Design the clear vessel of a screw-cap freezer tube. It holds 1 ml, is frozen shut, and is emptied by pipette through at least 5.5 mm. Heights run from the finished underside.

- **Rack:** 9 mm grid. The floor takes a 6.2 mm foot up to 5.2, with four keyways at 90° for 1.0 mm ribs out to 7.3 mm diameter. Its keys are pointed.
- **Cap (PP):** mouth 8.2 mm inside, 8.9 outside; at 44.2 when shut, hard stop at 44.1. Right-hand thread, two starts, 0.75 mm pitch, 7.9 over 7.4 mm. Plain 7.35 mm seat from 47.2. Soft seal face at 47.7, to be squeezed 0.2.
- **Code panel, moulded on later, flush:** 0.6 mm under the foot, rim to 1.1; then 0.35 mm thick, 75° wide up the foot, 125° wide from 5.2 to 43.7. It brings one rib.

Loads: 200 N mm on the cap, 2 bar inside, -196 to 121 °C. 5 million a year.

The cap's seal fixes the top: a rim at 47.9 gives the 0.2 mm squeeze. Below it a plain 7.2 mm pilot enters the cap's 7.4 mm crests and centres the cap before the thread, 7.8 over 7.3 mm, engages. A bore of 6.1 mm leaves 0.6 mm at the thread's root, and 0.54 mm at its first turn, where the bore flares towards the mouth; 200 N mm gives 5.5 MPa of shear there. An 8.9 mm collar with its top at 44.1 stops the cap.

Clear medical PP bears 121 °C and shrinks with the cap. It is injection moulded on a long core, so the bore drafts half a degree, from 6.1 to 5.4 mm, then narrows to a round-bottomed well. It holds 1.15 ml, enough for 1 ml turned to 1.09 ml of ice.

The barrel, 7.4 to 8.1 mm, keeps a 1.0 mm wall, so the panel's bed still leaves 0.6 mm. Three clear ribs with 64° points turn the foot in between the keys; the bed takes the fourth place.

The part in build123d (millimetres):

```python
"""Tube."""

from build123d import *

EDGE = 0.2
BASE_D, FOOT_D, FOOT_H, BASE_EDGE = 6.0, 6.2, 5.2, 0.4
RIBS, RIB_LOW_D, RIB_TOP_D, RIB_W, RIB_Z, RIB_RAMP = 4, 7.2, 7.3, 1.0, 1.3, 0.9
RIB_POINT, RIB_TIP_R = 0.8, 0.15
BARREL_LOW_D, BARREL_TOP_D = 7.4, 8.1
COLLAR_D, COLLAR_Z, COLLAR_H = 8.9, 43, 1.1  # the most that the 9 mm pitch of an SBS 96 rack takes
THREAD_D = 7.8
NECK_H = 3.8
THREAD_DEPTH = 0.25
PILOT_D, PILOT_H, LIP = 7.2, 0.9, 0.1
NECK_WALL, MOUTH_D, FLARE_H = 0.6, 6.4, 2  # the wall at the thread's root, below the flare that leads a pipette tip in
BORE_D, BORE_Z = 5.4, 6.9  # half a degree of draft; it holds 1.15 ml
WELL_LOW_D, WELL_D, WELL_Z, WELL_R, FLOOR, BLEND = 3.5, 4.2, 5.5, 1.7, 0.7, 2  # conical well
DISC_H, STRAP_ARC, PANEL_ARC, PANEL_H = 1.1, 75, 125, 43.7  # it ends under the collar's top, on which the cap stops
SKIN, DISC_T = 0.35, 0.6  # leaves the tube 0.6 or more under the panel
NECK_Z = COLLAR_Z + COLLAR_H
RIM_Z = NECK_Z + NECK_H
PILOT_Z = RIM_Z - PILOT_H
THREAD_Z = PILOT_Z - (THREAD_D - PILOT_D) / 2  # the top of the full thread
ROOT_D = THREAD_D - 2 * THREAD_DEPTH
THROAT_D = ROOT_D - 2 * NECK_WALL
UP = (Align.CENTER, Align.CENTER, Align.MIN)


def corners(sketch, *points):
    """The sketch's vertices at these (radius, height) points."""
    return [sketch.vertices().sort_by_distance((r, z, 0))[0] for r, z in points]


def body_section(inset=0, base_z=0):
    """Half section from the code face to the collar's top; with an inset, that of the panel's bed."""
    base = (BASE_D / 2 - inset, base_z)
    steps = [(d / 2 - inset, z + inset) for d, z in ((FOOT_D, FOOT_H), (BARREL_LOW_D, FOOT_H), (BARREL_TOP_D, COLLAR_Z), (COLLAR_D, COLLAR_Z))]
    with BuildSketch() as section:
        Polygon((0, base_z), base, *steps, (COLLAR_D / 2 - inset, NECK_Z), (0, NECK_Z), align=None)
        fillet(corners(section, base), BASE_EDGE)
        fillet(corners(section, *steps), EDGE)
    return section.sketch


def foot_rib():
    """Its lower end is pointed, and ramps out to the crest like a prow."""
    root, top, side = (BASE_D - SKIN) / 2, FOOT_H + EDGE, RIB_W / 2
    point = (-side, RIB_Z + RIB_POINT), (0, RIB_Z), (side, RIB_Z + RIB_POINT)
    ramp = Vector(RIB_LOW_D / 2 - root, 0, RIB_RAMP)
    with BuildPart() as rib:
        with BuildSketch(Plane.YZ.offset(root)) as plan:
            Polygon(*point, (side, top), (-side, top), align=None)
            fillet(corners(plan, *point), RIB_TIP_R)
        extrude(amount=2 * ramp.length, dir=ramp)
        Cone(RIB_LOW_D / 2, RIB_TOP_D / 2, top, align=UP, mode=Mode.INTERSECT)
        crest = rib.faces().filter_by(GeomType.CONE)[0]
        fillet(crest.edges().sort_by(Axis.Z)[:-1], LIP)
    return rib.part


def second_shot():
    """All that the white compound takes of the tube's outer shape."""
    with BuildSketch() as skin:
        add(body_section())
        add(body_section(SKIN, DISC_T), mode=Mode.SUBTRACT)
    with BuildPart() as panel:
        # Cupped disc, strap and side panel: how far round, from which radius, up to which height
        for arc, radius, height in ((360, 0, DISC_H), (STRAP_ARC, 0, PANEL_H), (PANEL_ARC, BARREL_LOW_D / 2 - SKIN, PANEL_H)):
            with BuildSketch(Plane.XZ.rotated((0, 0, -arc / 2))):
                add(skin.sketch)
                with Locations((radius, 0)):
                    Rectangle(COLLAR_D, height, align=Align.MIN, mode=Mode.INTERSECT)
            revolve(axis=Axis.Z, revolution_arc=arc)
        add(foot_rib())
    return panel.part


def bore():
    floor_z = DISC_T + FLOOR
    bends = (WELL_D / 2, WELL_Z), (BORE_D / 2, BORE_Z), (THROAT_D / 2, RIM_Z - FLARE_H)
    with BuildPart() as room:
        with BuildSketch(Plane.XZ) as section:
            Polygon((0, floor_z), (WELL_LOW_D / 2, floor_z), *bends, (MOUTH_D / 2, RIM_Z), (0, RIM_Z), align=None)
            fillet(corners(section, (WELL_LOW_D / 2, floor_z)), WELL_R)
            fillet(corners(section, *bends), BLEND)
        revolve(axis=Axis.Z)
    return room.part


with BuildPart() as tube:
    with BuildSketch(Plane.XZ) as section:
        add(body_section())
        Polygon((0, NECK_Z), (THREAD_D / 2, NECK_Z), (THREAD_D / 2, THREAD_Z), (PILOT_D / 2, PILOT_Z), (PILOT_D / 2, RIM_Z), (0, RIM_Z), align=None)
        fillet(corners(section, (THREAD_D / 2, NECK_Z)), LIP)
    revolve(axis=Axis.Z)
    with PolarLocations(0, RIBS):
        add(foot_rib())
    add(bore(), mode=Mode.SUBTRACT)
    fillet(tube.edges().group_by(Axis.Z)[-1], LIP)  # the rim turns in the seal without scoring it
    add(second_shot(), mode=Mode.SUBTRACT)  # the panel's bed, which takes one of the ribs

result = tube.part
```
